A robot's 0.7 kg head stands on this piece, which turns with the neck drive by ±70° at up to 24 N m. Heights count from the drive's output face, which has an 11 mm pilot 2 high, four M3 threads on an 18 mm circle from 45°, two 2 mm dowels on the same circle at 90° and 270°, and an 8 mm passage for the head's cable. The head's foot clasps a 66 mm cylinder from the front between 15.5 and 39 mm, with M3 screws at 22.5 mm, 14° each side of the front, the cable leaves forward at 35.5 mm, a cap with a 55.8 mm spigot closes the top at 42.5 mm, and a fixed cover with an opening of about 70 mm surrounds the lower 12.5 mm; 100 are needed a year.

The neighbours are all round and on one axis, so the collar is a turned cup of 6061, drilled afterwards. Its outside is 66 mm, to suit the head's foot, and this passes the fixed cover with about 2 mm a side.

The wall is 5 mm thick because the foot's two M3 screws are threaded straight into it. That gives ten turns of thread without loose nuts inside. It leaves a 56 mm bore, which takes the cap's spigot and gives the cable room to bend from the drive's centre to the front.

The floor is 2.5 mm thick, with an 11 mm hole that centres it on the pilot. The four screws clamp it flat, and the two dowels share the torque and fix the direction in which the head looks, but for half a turn: the collar also fits back to front, so the fitter must set the cable's hole to the front.

The cable leaves through an 8 mm hole at the front, as wide as the drive's own passage, so whatever comes up through the drive also gets out here.

CAD program (CadQuery, mm):

```python
"""Neck collar. z counts from the height of the robot's hip axis, so the drive's output face lies at z = 545.5; +x is the front."""

import math
import cadquery as cq

CLEAR = 3.4  # clearance holes
DOWEL_PLAY = 0.02
LEAD = 0.4  # lead-in chamfer

# the small joint drive
LENGTH = 41.5
OUT_COUNT, OUT_CIRCLE, GRIP = 4, 18, 2.5  # output screws
DOWEL = 2
SPIGOT = 11  # output pilot
BORE = 8  # cable passage


def radial(angle, radius, z):
    a = math.radians(angle)
    out = cq.Vector(math.cos(a), math.sin(a), 0)
    return cq.Plane(origin=out * radius + cq.Vector(0, 0, z), xDir=(0, 0, 1), normal=out)


WELL_THREAD = 7.5
FRAME_TOP = 504
NECK_Z = FRAME_TOP + LENGTH
COLLAR, COLLAR_TOP, COLLAR_WALL = 66, 588, 5
NECK_COLLAR = [(SPIGOT, NECK_Z + LEAD), (SPIGOT + 2 * LEAD, NECK_Z), (COLLAR - 0.8, NECK_Z), (COLLAR, NECK_Z + 0.4), (COLLAR, COLLAR_TOP), (COLLAR - 2 * COLLAR_WALL, COLLAR_TOP), (COLLAR - 2 * COLLAR_WALL, NECK_Z + GRIP),
               (SPIGOT, NECK_Z + GRIP)]
CHIN_Z = 568
CHIN_HOLE = 581
CHIN_WELLS = [radial(a, COLLAR / 2, CHIN_Z) for a in (-14, 14)]

collar = (
    cq.Workplane("XZ")
    .polyline([(dia / 2, z) for dia, z in NECK_COLLAR])
    .close()
    .revolve(360, (0, 0, 0), (0, 1, 0))
)

# output screws and dowels
seat = cq.Workplane("XY", origin=(0, 0, NECK_Z))
collar = collar.cut(
    seat.polarArray(OUT_CIRCLE / 2, 180 / OUT_COUNT, 360, OUT_COUNT).circle(CLEAR / 2).extrude(GRIP)
)
collar = collar.cut(
    seat.pushPoints([(0, OUT_CIRCLE / 2), (0, -OUT_CIRCLE / 2)]).circle((DOWEL + DOWEL_PLAY) / 2).extrude(GRIP)
)

for plane in CHIN_WELLS:
    collar = collar.cut(cq.Workplane(plane).workplane(offset=0.5).circle(3 / 2).extrude(-(COLLAR_WALL + 1.5)))

collar = collar.cut(
    cq.Workplane(radial(0, COLLAR / 2, CHIN_HOLE)).workplane(offset=1).circle(BORE / 2).extrude(-(COLLAR_WALL + 2))
)

result = collar
```
